- Middle cover of a robot's mast, from z = 825 to 1161 above the floor, with a push handle on each side.
- Datum: mast's middle for x; y runs rearward from the mast's front face.
- Covers above and below: 358 x 104 outside, corner radius 32. Each has a spigot that enters 10 mm, set in 4.6 from the outline.
- Inside stand two aluminium uprights, 40 x 80, corner radius 3, centred at x = ±136, y = 47. The cover slides down over them.
- Handles: two M6 screws each into the upright's outer face, at (y, z) = (27, 1076) and (67, 967). Their grip is 21 thick, its axis at x = ±224. A gloved hand needs 45 mm behind it. A brake button's lead enters at (27, 1100).
- One person pushes the robot, 400 kg laden, by these handles.
- A flat panel, 290 wide, covers the front. It is screwed on at x = ±81, z = 858. Wiring behind it must be reachable.
- 50 a year.

Hand room decides the shape. From the outer face at x = 179 to the grip there are only 34 mm, so each side has a pocket with its floor at x = 166, which gives 47 mm.

Pushing forces must not pass through plastic. Holes of 12.6 mm in the pocket floors let 12 mm steel spacers stand on the uprights, so the screws clamp handle, spacer and upright. Bosses of 24 mm stiffen the floor round them. If they reached x = 156, the uprights' outer faces, the cover would have no play there and could jam on its way down, and floor and boss would be as thick as the spacer is long, 10 mm, so a slightly thick print would take the screws' clamp. So the bosses end at x = 157, which leaves 1 mm of play on each side and 9 mm of plastic beside the 10 mm spacer.

Pockets, bosses and varying walls in a closed tube suit PA12 powder printing, which needs no cores or tool. The part is then painted.

The wall is 4 mm at the front, back and pocket floors. Both ends are hollowed to the full outline less that wall, so the spigots enter with 0.6 mm of play. The front inner corners clear the uprights by more than 0.5 mm over the full height, and the bosses by 1 mm, so the cover slides on from above.

An opening 200 mm wide in front gives access to the wiring, and the panel hides it. Two bosses below it take the panel's screws.

The model, in build123d:

```python
"""Mast middle. Has the handles' pockets. The mast's front face is at y = 366, and the floor is z = 0."""

from build123d import *

WALL = 4
PRINT_PLAY = 0.6
MAST, MAST_Y, MAST_R = (358, 104), 418, 32
MAST_FRONT, MAST_BACK = MAST_Y - MAST[1] / 2, MAST_Y + MAST[1] / 2
MAST_SEAMS = (825, 1161)
POCKET_X, POCKET_Z, POCKET_R = 166, (920, 1140), 42
HANDLE_FEET = [(393, 1076), (433, 967)]
HANDLE_SPACER_D = 12  # takes the screw's preload off the shell
RELEASE_AT, RELEASE_WAY = (HANDLE_FEET[0][0], 1100), 10  # passes the plug of a brake release button
MAST_PANEL_SCREWS = [(x, z) for z in (628, 858) for x in (-81, 81)]
UPRIGHT = (40, 80)
UPRIGHT_X = 136
UPRIGHT_Y = 413
PILOT = {2.9: 2.3, 3.5: 2.8}  # for tapping screws in plastic
CUT, KEEP = Mode.SUBTRACT, Mode.INTERSECT
AXES = {"x": Vector(1, 0, 0), "y": Vector(0, 1, 0), "z": Vector(0, 0, 1)}
FAR = 1000


def across(axis, at):
    return {"x": Plane.YZ.offset(at), "y": Plane.XZ.offset(-at), "z": Plane.XY.offset(at)}[axis]


def outline(corners):
    """A sketch through corners (u, v) or (u, v, radius)."""
    with BuildSketch() as sketch:
        Polygon(*[corner[:2] for corner in corners], align=None)
        for u, v, radius in (corner for corner in corners if len(corner) == 3 and corner[2]):
            fillet(sketch.vertices().sort_by_distance((u, v, 0))[0], radius)
    return sketch.sketch


def rect(u0, u1, v0, v1, radius=0):
    return [(u0, v0, radius), (u1, v0, radius), (u1, v1, radius), (u0, v1, radius)]


def centred(size, at=(0, 0), radius=0):
    return rect(at[0] - size[0] / 2, at[0] + size[0] / 2, at[1] - size[1] / 2, at[1] + size[1] / 2, radius)


def prism(axis, start, end, shape, mode=Mode.ADD):
    """Extrudes a sketch, or an outline's corners, along an axis from start to end."""
    sketch = outline(shape) if isinstance(shape, list) else shape
    extrude(across(axis, start) * sketch, abs(end - start), dir=AXES[axis] * (1 if end > start else -1), mode=mode)


def rounds(axis, start, end, d, centres=((0, 0),), mode=Mode.ADD):
    with BuildSketch() as sketch:
        with Locations(*centres):
            Circle(d / 2)
    prism(axis, start, end, sketch.sketch, mode)


def holes(axis, start, end, d, centres=((0, 0),)):
    rounds(axis, start, end, d, centres, CUT)


def mirrored(piece):
    with BuildPart() as other:
        add(piece)
        mirror(about=Plane.YZ, mode=Mode.REPLACE)
    return other.part


def mast_section(inset=0):
    return centred((MAST[0] - 2 * inset, MAST[1] - 2 * inset), (0, MAST_Y), MAST_R - inset)


def panel_bosses(centres):
    rounds("y", MAST_FRONT + 1, MAST_FRONT + 13, 10, centres)
    holes("y", MAST_FRONT, MAST_FRONT + 12, PILOT[3.5], centres)


(low, high), (pocket_low, pocket_high), side = MAST_SEAMS, POCKET_Z, MAST[0] / 2
upright_side = UPRIGHT_X + UPRIGHT[0] / 2
pocket = [(side + 9, pocket_low - 2), (POCKET_X, pocket_low + 1, 12), (POCKET_X, pocket_high - 20, 24), (side + 9, pocket_high + 13)]
with BuildPart() as scoop:
    prism("y", 0, FAR, pocket)
    prism("x", 0, FAR, [(MAST_FRONT - 1, pocket_low - 1, POCKET_R), (MAST_BACK + 1, pocket_low - 1, POCKET_R), (MAST_BACK + 1, high), (MAST_Y + 10, high),
                        (MAST_FRONT - 1, pocket_high - 28, 15)], KEEP)
pockets = [scoop.part, mirrored(scoop.part)]
with BuildPart() as shell:
    prism("z", low, high, mast_section())
    prism("z", low, pocket_low - 6, mast_section(WALL), CUT)
    prism("z", high - 14, high, mast_section(WALL), CUT)
    prism("z", pocket_low - 6, high - 14, centred((2 * (POCKET_X - WALL), MAST[1] - 2 * WALL), (0, MAST_Y), 16), CUT)
    for way in (1, -1):
        prism("z", 0, 2 * FAR, centred((UPRIGHT[0] + 1, UPRIGHT[1] + 1), (way * UPRIGHT_X, UPRIGHT_Y), 3), CUT)
        rounds("x", way * (upright_side + 1), way * (POCKET_X - 1), 24, HANDLE_FEET)  # clear of the upright, so that the spacer takes the clamp
    add(pockets, mode=CUT)
    holes("x", -FAR, FAR, HANDLE_SPACER_D + PRINT_PLAY, HANDLE_FEET)
    prism("y", MAST_FRONT, MAST_Y, rect(-100, 100, low + 55, high - 14, 12), CUT)  # service opening behind the panel
    holes("x", -FAR, FAR, RELEASE_WAY, [RELEASE_AT])
    panel_bosses(MAST_PANEL_SCREWS[2:])

result = shell.part
```
